This level shaft turns the worm under a gear hobbing machine's table while both slide along it.

Distances are from the middle of the coupling sleeve at the driven end. The sleeve is 100 mm long, with a 40 mm bore and 12 mm keyway; the driving shaft ends 1 mm before the middle. The worm's bore has an ISO 14 spline, 8 × 52 × 60, over 190 mm; its middle travels from 640 to 1315. A 6208 ball bearing carries the far end, from 2258 to 2276, and a cap closes its housing at 2286. From 1570 to 2235 a tube of 64 mm bore surrounds the shaft.

The torque is 210 N m: 9.6 kN m of cutting and 3 kN m of friction at the table, over 120:1 at half efficiency. Changes of twist show on gears up to 1600 mm across. Speed is about 96 rpm, with oil and some coolant. 20 a year.

Twist decides this shaft, not strength: in its 40 mm driven end 210 N m gives only 17 MPa. I turn it from 42CrMo4, cut the spline and the keyseat, and grind the journals.

The 8 × 52 × 60 spline runs the whole way between the ends, 2208 mm, so the core is 52 mm thick throughout. With the worm at its farthest, the shaft twists 210,000 × 1265 / (80,000 × 718,000) = 0.0046 rad. Through 120:1 that is 0.031 mm at the rim of a 1600 mm gear. A plain 40 mm shaft would twist 2.9 times as much.

The spline is 0.06 mm slack in the worm, so that it slides. It also clears the tube by 2 mm all round.

Both ends step down to 40 mm. The front one enters the sleeve with a 12 × 32 mm key, the rear one the bearing. The ends of the spline serve as shoulders against sleeve and bearing.

The part in build123d (millimetres):

```python
"""Table drive shaft, along z; the middle of the coupling sleeve is at z = 10."""

from collections import namedtuple
from math import cos, radians, sin
from build123d import *

HERE = Location()
CUT = Mode.SUBTRACT


def polar(radius, angle):
    return radius * cos(radians(angle)), radius * sin(radians(angle))


def circle_of(d, count, start=0):
    return [polar(d / 2, start + 360 * k / count) for k in range(count)]


class Bolts:
    """Screws of one size at points of a joint face; their heads bear grip above it."""

    def __init__(self, d, length, grip, points, face=HERE, kind="Screw"):
        self.d, self.length, self.grip, self.name = d, length, grip, f"{kind} M{d}x{length}"
        self.seats = [face * Pos(u, v) for u, v in points]


Housing = namedtuple("Housing", "bearing spigot flange seal bolts")
KEY = {35: (10, 8, 5, 3.3), 38: (10, 8, 5, 3.3), 40: (12, 8, 5, 3.3), 42: (12, 8, 5, 3.3), 50: (14, 9, 5.5, 3.8), 65: (18, 11, 7, 4.4), 80: (22, 14, 9, 5.4)}  # DIN 6885
BEARING = {"6208": (40, 80, 18), "6308": (40, 90, 23), "6210": (50, 90, 20), "6016": (80, 125, 22), "32016": (80, 125, 29), "32018": (90, 140, 32)}
SEAL = {40: (62, 8), 50: (72, 8), 70: (90, 10), 80: (110, 10), 105: (140, 12)}  # DIN 3760: outside, width
SPLINE = (8, 52, 60, 10)
PLAY = 0.06  # of running fits
K5 = 0.01
P9 = -0.03
CORNER_R = 0.5  # on the spline's outer corners
SHOULDER = 4
HOUSING = {40: Housing("6208", 100, 140, SEAL[40][0], Bolts(8, 20, 6, circle_of(120, 4, 45))),
           50: Housing("6210", 110, 150, SEAL[50][0], Bolts(8, 20, 6, circle_of(130, 4, 45)))}
END_BRACKET_X = (2220, 2290)
MUFF_X, MUFF_L = 10, 100
MUFF_KEY = (MUFF_X + 25, 32)


def bearing_back(d, face, out):
    return face - out * (SHOULDER + BEARING[HOUSING[d].bearing][2])


def outline(corners, plane=Plane.XY):
    """A sketch through corners (u, v) or (u, v, radius)."""
    with BuildSketch(plane) as sketch:
        with BuildLine():
            Polyline(*[c[:2] for c in corners], close=True)
        make_face()
        for u, v, radius in (c for c in corners if len(c) == 3):
            fillet(sketch.vertices().sort_by_distance((u, v, 0))[0], radius)
    return sketch.sketch


def turned(corners, at=HERE, mode=Mode.ADD):
    """An outline in (radius, z), revolved about the z axis of a place."""
    add(Solid.revolve(outline(corners, Plane.XZ).face(), 360, Axis.Z).moved(at), mode=mode)


def stepped(*steps, start=0, hole=0, edge=1):
    """A turned piece of steps (diameter, up to z), chamfered at both ends."""
    corners, z = [(hole / 2, start), (steps[0][0] / 2 - edge, start)], start + edge
    for d, end in steps:
        corners += [(d / 2, z), (d / 2, end)]
        z = end
    corners[-1:] = [(d / 2, z - edge), (d / 2 - edge, z), (hole / 2, z)]
    turned(corners)


def keyseat(d, middle, length, key=None):
    width, height, depth, _ = key or KEY[d]
    with BuildSketch(Plane.YZ.offset(d / 2 - depth)) as seat:
        with Locations((0, middle)):
            SlotOverall(length, width + P9, rotation=90)
    extrude(seat.sketch, height, mode=CUT)


def spline_section(play=0, size=SPLINE):
    """An ISO 14 straight spline; play comes off the shaft."""
    count, minor, major, width = size
    with BuildSketch() as section:
        with PolarLocations(major / 4, count):
            Rectangle(major / 2 + 2, width - play)
        Circle((major - play) / 2, mode=Mode.INTERSECT)
        Circle((minor - play) / 2)
        fillet([corner for corner in section.vertices() if Vector(corner).length > (minor + major) / 4], CORNER_R)
    return section.sketch


def splined(span, play=0, mode=Mode.ADD, size=SPLINE):
    extrude(spline_section(play, size).moved(Pos(0, 0, span[0])), span[1] - span[0], mode=mode)


with BuildPart() as shaft:
    stepped((40 + K5, END_BRACKET_X[1]), start=MUFF_X + 1)
    splined((MUFF_X + MUFF_L / 2, bearing_back(40, END_BRACKET_X[1], 1)), PLAY)
    keyseat(40, *MUFF_KEY)

result = shaft.part
```
